Under the flat floor of a small solar vehicle lies a motor, crosswise. One piece is wanted that places it lengthwise and also limits the steering. Measure from the steering axis at the floor's underside.

- Motor: its rounded front flank is 23.9 behind the axis at its widest point, which is 6 below the floor. It runs from 1 left to 17.6 right of the middle. The gear teeth push on it with at most 0.1 N.
- Motor strap: its front leg leaves 1.1 mm of room ahead of the flank.
- Steering: a flat tongue turns against the floor. Its two corners have a 1 mm radius, centred 10 either side of the axis. They must be stopped at 30 degrees each way, pushed by hand.
- An M2 screw comes through the floor 16.1 behind the axis and 6.4 right. Piece, screw and motor shift together, by up to 1.2 mm each way, when the gears are set. Cement run under the foot then fixes it to the PVC floor.

Dry outdoor use; 1,000 a year.

Both jobs lie in one line, motor behind and steering ahead, so one small angle does them. Its foot lies flat on the floor and its flap hangs down in front of the motor.

At 30 degrees a corner of the tongue reaches 10 × sin 30 + 1 = 6 mm behind the axis, so the foot must end there. A plain edge would meet the 30 degrees only at the drawn gear setting: each 0.1 mm of shift moves the stop by 0.7 degrees, and the full 1.2 mm puts it at 22 or 38. So two tabs stand 1.2 mm ahead of the edge, where the corners land, and cover the whole shift. Once the gears are set and the screw is tight, a thin steel strip is slid under the foot to guard the floor, and a knife trims off all that lies less than 6 mm behind the axis. Only then is the foot cemented.

The tabs are 5 wide and leave the middle free for the tongue's tail, which reaches 4 mm behind the axis. A foot 1.2 mm longer all across would come to 6 - 1.2 - 1.2 = 3.6 mm at the full shift forward, and hit the tail before it could be trimmed. Behind the tabs, the front 6 mm of the foot spans 10 mm to each side, to meet either corner. Behind that it is 11 wide, from 1 left to 10 right.

The flap is 7 deep, 1 mm past the motor's widest point, so it touches where the flank is furthest forward. I make it from 0.8 mm PVC, which leaves 0.3 of the 1.1 mm to the strap. The gears' 0.1 N asks for nothing thicker, and the hand's push on the steering meets the foot edge-on. At the left corner that push acts 15 mm to the side of the only screw, so it is the cement that must keep the foot from turning.

The outline is cut on a steel-rule die. One warm bend with a 0.8 mm inside radius and one 2.2 mm hole finish it.

The model, in OpenSCAD:

```openscad
// Motor stop. The angle that places the motor lengthwise and stops the steering. Origin at the front edge of its foot, on the robot's middle.

$fn = 96;
eps = 0.01;

WALL = 0.8;
LEG_Y = 8.5;
AXLE_X = 16.5;
SHAFT_Z = 4.3;
SCREW_HOLE = 2.2;
MODULE = 0.5;
PINION_TEETH = 9;
WHEEL_TEETH = 36;
SECOND_TEETH = 12;
AXLE_TEETH = 40;
PINION_SHIFT = 0.2;
FIRST_CENTRES = MODULE * ((PINION_TEETH + WHEEL_TEETH) / 2 + PINION_SHIFT);
SECOND_CENTRES = MODULE * ((SECOND_TEETH + AXLE_TEETH) / 2 + PINION_SHIFT);
COUNTER_X = AXLE_X + SECOND_CENTRES;
MOTOR_D = 15.5;
MOTOR_FLATS = 12;
MOTOR_Z = -MOTOR_FLATS / 2;
MOTOR_X = COUNTER_X + sqrt(pow(FIRST_CENTRES, 2) - pow(SHAFT_Z - MOTOR_Z, 2));
PIVOT_X = 66;
STEER_RANGE = 30;
FOLD_R = WALL;
TONGUE_W = 22;
TONGUE_CORNER_R = 1;
STOP_GAP = (TONGUE_W / 2 - TONGUE_CORNER_R) * sin(STEER_RANGE) + TONGUE_CORNER_R;
HOLDER_RIGHT = -10;
HOLDER_LEFT = 1;
SQUARE_NUT_W = 4;
HOLDER_Y = SQUARE_NUT_W / 2 + 0.1 - LEG_Y;  // the screw's square nut lies 0.1 from a rib on top of the floor, which keeps it from turning
FRONT_SCREW_X = MOTOR_X + 15.5;
STOP_H = 7;  // the angle is a strip of its own instead of a flap bent out of the floor
STOP_EAR_Y = 10;  // widens the foot for the tongue
STOP_EAR_L = 6;
MESH_ADJUST = 1.2;  // each way
STOP_TAB_W = 5;  // two tabs, MESH_ADJUST long: once the gears are set, the foot is trimmed to STOP_GAP behind the pivot
STOP_FRONT = PIVOT_X - STOP_GAP;
STOP_BACK = MOTOR_X + MOTOR_D / 2 - STOP_FRONT;  // the face against the motor

function arc(centre, r, from, to, steps = $fn / 4) =
    [for (i = [0 : steps])
        let (a = from + (to - from) * i / steps)
        centre + r * [cos(a), sin(a)]];

// The side view of the bent strip.
module bent_strip() {
    fold = [STOP_BACK + FOLD_R + WALL, -FOLD_R - WALL];
    polygon(concat(
        [[0, 0]],
        arc(fold, FOLD_R + WALL, 90, 180),
        [[STOP_BACK, -STOP_H], [STOP_BACK + WALL, -STOP_H]],
        arc(fold, FOLD_R, 180, 90),
        [[0, -WALL]]
    ));
}

difference() {
    union() {
        translate([0, HOLDER_LEFT, 0])
            rotate([90, 0, 0])
                linear_extrude(HOLDER_LEFT - HOLDER_RIGHT)
                    bent_strip();
        translate([-STOP_EAR_L, HOLDER_LEFT - eps, -WALL])
            cube([STOP_EAR_L, STOP_EAR_Y - HOLDER_LEFT + eps, WALL]);
        for (side = [-1, 1])  // tabs to trim
            translate([-eps, side * (STOP_EAR_Y - STOP_TAB_W / 2) - STOP_TAB_W / 2, -WALL])
                cube([MESH_ADJUST + eps, STOP_TAB_W, WALL]);
    }
    translate([FRONT_SCREW_X - STOP_FRONT, HOLDER_Y, -WALL - eps])
        cylinder(h = WALL + 2 * eps, r = SCREW_HOLE / 2);
}
```
